A walk-behind planter is lashed down on a trailer by its front bumper, a round steel tube of 19 mm outside diameter. Each side of the bumper needs an eye for the lashing hook.

- The part sits against the outer side of the tube, where the tube rises forward at 38 degrees and just begins to curve inward.
- Datum is the tube's axis. The eye's centre lies 40 to 55 mm from it, up and to the rear at 45 degrees.
- The hook is up to 10 mm thick.
- Pull: 500 N, in any direction in the plane of the part.
- It stays outdoors, in mud and rain.
- 600 a year.

The pull is worst across the part, where it bends it about the tube. I cut a flat tab from 5 mm S235 by laser and weld it to the tube; nothing needs bending. Bare S235 would rust in mud and rain, so the tab is painted together with the bumper after welding.

The tab is 26 mm wide. With the eye 47 mm from the tube's axis, 500 N gives 23.5 N m over a section modulus of 563 mm3, or 42 MPa. An 11 mm hole passes the 10 mm hook and leaves 7.5 mm of steel on either side and 9.5 mm beyond it.

The free corners are rounded to 8 mm, as hands and straps pass there. The other end runs 14 mm past the tube's axis, so the tab covers the whole tube and can be welded along both sides. Those corners stay square.

The model, in CadQuery:

```python
"""Bumper tab. Seen from the side, the origin is on the tube's axis and x runs to the eye, up and to the rear at 45 degrees; z = 0 is the face against the tube, and z runs outward."""

import cadquery as cq

result = (
    cq.Workplane("XY")
    .box(76, 26, 5, centered=False)
    .translate((-14, -13, 0))
    .edges("|Z and >X")
    .fillet(8)
    .cut(cq.Workplane("XY").center(47, 0).circle(11 / 2).extrude(5))
)
```
